The disconnector of a pole-mounted breaker stands on a beam behind the breaker's box. A bracket at each end carries the beam; this is the left one. Positions are (u, z): u out from the box's rear wall, z up from the feet.
- Box: three M10 bolts at z 110, 145 and 180, 18 mm inboard of the beam's end.
- Beam: square tube 40 mm, butting against the bracket, its top's middle at (269, 128), leaning 22° outward.
- Disconnector shaft at (128, 142): its bearing has a 34 mm spigot and two M6 screws, 30 from the axis, at 19° and 199°.
- An interlock moves past, 5.5 mm outboard of the beam's end.
- Load on this bracket: 750 N outward, 450 N down and 375 N sideways, acting at (455, 307).
- Rain for decades.
- 1,500 a year.

Line pull bends the bracket in its own plane, so a plate on edge is right. It is S355, 5 mm thick, laser-cut and folded, then hot-dip galvanised with the welded frame.

Three flanges, 40 mm deep, are all folded inward because the interlock passes outside. The first lies on the box and takes the M10 bolts. The other two run along the top, level and then sloping down at 24° over the beam, and stiffen the edge.

From the box, where the moment is greatest, to where the top begins to slope, the plate is 97 to 104 mm deep. The narrowest loaded place is on the box side of the beam, where 64 mm of plate remain below the sloping flange. The moment there is about 235 N m; plate and flange together have 7,000 mm³, so the stress is about 34 MPa.

The beam's end is welded along its underside and its two sides, as the sloping flange leaves only 8 to 9 mm over its top, too little for a torch. That is why the plate's outer lower corner comes down to z 75, which leaves over 5 mm of plate below the beam for the weld. With the corner at z 99, the underside would hang up to 15 mm below the plate, with nothing to be welded to. The plate closes the tube's end, so it also has a 14 mm hole at (266, 97), to let air and zinc through.

The bearing's spigot fits a 34.3 mm hole and carries the shaft's load; its two screws hold it in and keep it from turning. The sideways pull is to be tested on the whole frame.

The model, in FreeCAD:

```python
"""Left side plate, lying flat: x is u + 122, y is the height z, and z runs inward from the outer face."""

import FreeCAD as App
import Part
from FreeCAD import Vector
from math import cos, radians, sin, sqrt, tan

UP = Vector(0, 0, 1)
RIGHT = Vector(1, 0, 0)


def polar(r, angle, at=(0, 0)):
    return (at[0] + r * cos(radians(angle)), at[1] + r * sin(radians(angle)))


SHEET = 3
BOX_END = 445
BOX_BACK = 122
INSIDE_END = BOX_END - SHEET
FRAME_X, FRAME_T, FRAME_BEND, FRAME_FLANGE, FRAME_TOP, FRAME_LOW, FRAME_KNEE, FRAME_TIP, FRAME_SLOPE = 455, 5, 7.5, 40, 204, 95, 254, 432, 24
BACKING = (20, 100)
BACKING_Z = 145
BACKING_HOLES = [(0, z) for z in (-35, 0, 35)]
BACKING_AT = [(s * (INSIDE_END - BACKING[0] / 2), BACKING_Z) for s in (-1, 1)]
FRAME_BOLTS = [(x, z + up) for x, z in BACKING_AT for _, up in BACKING_HOLES]
SHAFT = (250, 142)
BEARING_BOLTS = [polar(30, a) for a in (19, 199)]
BEARING_SPIGOT = 34
VENT_D, VENT = 14, (BOX_BACK + 266, 97)  # lets air and zinc through the beam's end


def drill(d, depth, way, *places):
    return [Part.makeCylinder(d / 2, depth, Vector(*p), way) for p in places]


def around(at, places):
    return [(at[0] + a, at[1] + b) for a, b in places]


def flange(a, b):
    """A bent flange along the plate's edge from a to b, 0.5 short of each end."""
    length = a.distanceToPoint(b)
    way = (b - a).normalize()
    out = Vector(-way.y, way.x, 0)
    start = a + way * 0.5

    def at(u, z):
        return start + out * u + UP * z

    def arc(r):
        return Part.Arc(at(0, bend - r), at(r / sqrt(2), bend - r / sqrt(2)), at(r, bend)).toShape()

    section = Part.Wire([
        Part.makePolygon([at(0, 0), at(-1, 0), at(-1, FRAME_T), at(0, FRAME_T)]),
        arc(FRAME_BEND),
        Part.makePolygon([at(FRAME_BEND, bend), at(FRAME_BEND, FRAME_FLANGE), at(bend, FRAME_FLANGE), at(bend, bend)]),
        arc(bend),
    ])
    return Part.Face(section).extrude(way * (length - 1))


bend = FRAME_BEND + FRAME_T
knee = (FRAME_KNEE - bend * tan(radians(FRAME_SLOPE / 2)), FRAME_TOP - bend)
edge = [
    Vector(BOX_BACK + bend, FRAME_LOW, 0),
    Vector(BOX_BACK + bend, knee[1], 0),
    Vector(knee[0], knee[1], 0),
    Vector(FRAME_TIP, knee[1] - (FRAME_TIP - knee[0]) * tan(radians(FRAME_SLOPE)), 0),
]
tip = Vector(FRAME_TIP, FRAME_LOW - 20, 0)  # low enough for a weld under the beam

plate = Part.Face(Part.makePolygon([*edge, tip, edge[0]])).extrude(UP * FRAME_T)
corner = [e for e in plate.Edges if e.CenterOfMass.distanceToPoint(tip + UP * (FRAME_T / 2)) < 1e-3]
plate = plate.makeFillet(3, corner)

plate = plate.multiFuse([flange(a, b) for a, b in zip(edge, edge[1:])]).removeSplitter()

holes = drill(BEARING_SPIGOT + 0.3, FRAME_T, UP, SHAFT + (0,))
holes += drill(6.6, FRAME_T, UP, *[(x, y, 0) for x, y in around(SHAFT, BEARING_BOLTS)])
holes += drill(11, FRAME_T, RIGHT, *[(BOX_BACK, z, FRAME_X - x) for x, z in FRAME_BOLTS if x > 0])
holes += drill(VENT_D, FRAME_T, UP, VENT + (0,))
plate = plate.cut(holes)

result = plate
Part.show(result)
```
